Positions run along the axis from the back face of the pump's drive plate, positive towards the gears.

- Job: carries a motor's torque into a metering gear.
- Plain bearings: 12.00 mm bores in cast iron, from 9.5 to 22, and blind from 42 to 55.5.
- Gear between 22 and 42: 12 mm bore, with a keyway 4 mm wide whose floor is 7.8 mm from the axis.
- Lip seal for a 12 mm shaft between 2.5 and 9.5.
- Coupling hub from −43 to −16, for a 12 mm shaft with a 4 x 4 x 20 key.
- Torque 9 N m from the motor; the gear pushes sideways with up to 1,900 N at 25 bar.
- Up to 80 rpm, lubricated by epoxy resin only.
- The gear must not shift by more than a few hundredths.
- 60 a year.

Bearings, seal, gear and hub all want 12 mm, so the shaft is one plain diameter, 11.99 mm, from −41 to 54. Without steps it can be ground in one pass, and the gear slides on from the end.

A 4 x 8 hardened pin drives the gear. It sits in a blind 3.99 mm seat at mid-gear, its tip 7.7 mm from the axis. The seat's floor and the gear's keyway trap it, so it can't work loose into the teeth.

Bending is worst at that seat: 1,900 N spread over the 20 mm gear, with bearings 32 mm apart, gives 10.5 N m. Counting the hole as if it went right through, the section modulus is 74 mm³ and the stress 142 MPa. That suits 42CrMo4.

The bar is faced, chamfered, milled and drilled, then hardened from the seal to the gear's end, and ground. The keyed end stays tough. Its keyway, 2.5 mm deep, lies between −38 and −18.

The model, in CadQuery:

```python
"""Resin pump shaft."""

import cadquery as cq

PUMP_PLAY = 0.01
RESIN_GEAR = 20
DRIVE_PLATE_T = 22
PUMP_BORE = 12
PUMP_JOURNAL = 12
PUMP_SHAFT_END = -41
PUMP_SHAFT = round(PUMP_BORE - PUMP_PLAY, 2)
DRIVE_PIN = (4, 8)
KEYWAY_TO = 7.8
DRIVE_PIN_TIP, DRIVE_PIN_SEAT = KEYWAY_TO - 0.1, round(DRIVE_PIN[0] - PUMP_PLAY, 2)  # a light grip, hard in hard; the seat is blind, so the pin can't leave the keyway
PUMP_KEY = (4, 20, 3.5, -28)  # DIN 6885 A, square, on the -x side of a shaft along z: width, length, floor of its keyway from the axis, z


def drilled(d, depth, point):
    """Blind, ending in the drill's point."""
    return (
        cq.Workplane("XZ", origin=point)
        .polyline([(0, 0), (0, d / 2), (-depth, d / 2), (-depth - 0.3 * d, 0)])
        .close()
        .revolve(360, (0, 0), (1, 0))
    )


def key_shape(key):
    width, length, floor, z = key
    return cq.Workplane("YZ", origin=(-floor, 0, z)).slot2D(length, width, 90).extrude(-width)


def pump_shaft(zs):
    return (
        cq.Workplane("XY", origin=(0, 0, zs[0]))
        .circle(PUMP_SHAFT / 2)
        .extrude(zs[1] - zs[0])
        .faces("|Z")
        .edges()
        .chamfer(0.6)
    )


def make_pump_shaft(width):
    return (
        pump_shaft((PUMP_SHAFT_END, DRIVE_PLATE_T + width + PUMP_JOURNAL))
        .cut(drilled(DRIVE_PIN_SEAT, DRIVE_PIN[1], (DRIVE_PIN_TIP, 0, DRIVE_PLATE_T + width / 2)))
        .cut(key_shape(PUMP_KEY))
    )


result = make_pump_shaft(RESIN_GEAR)
```
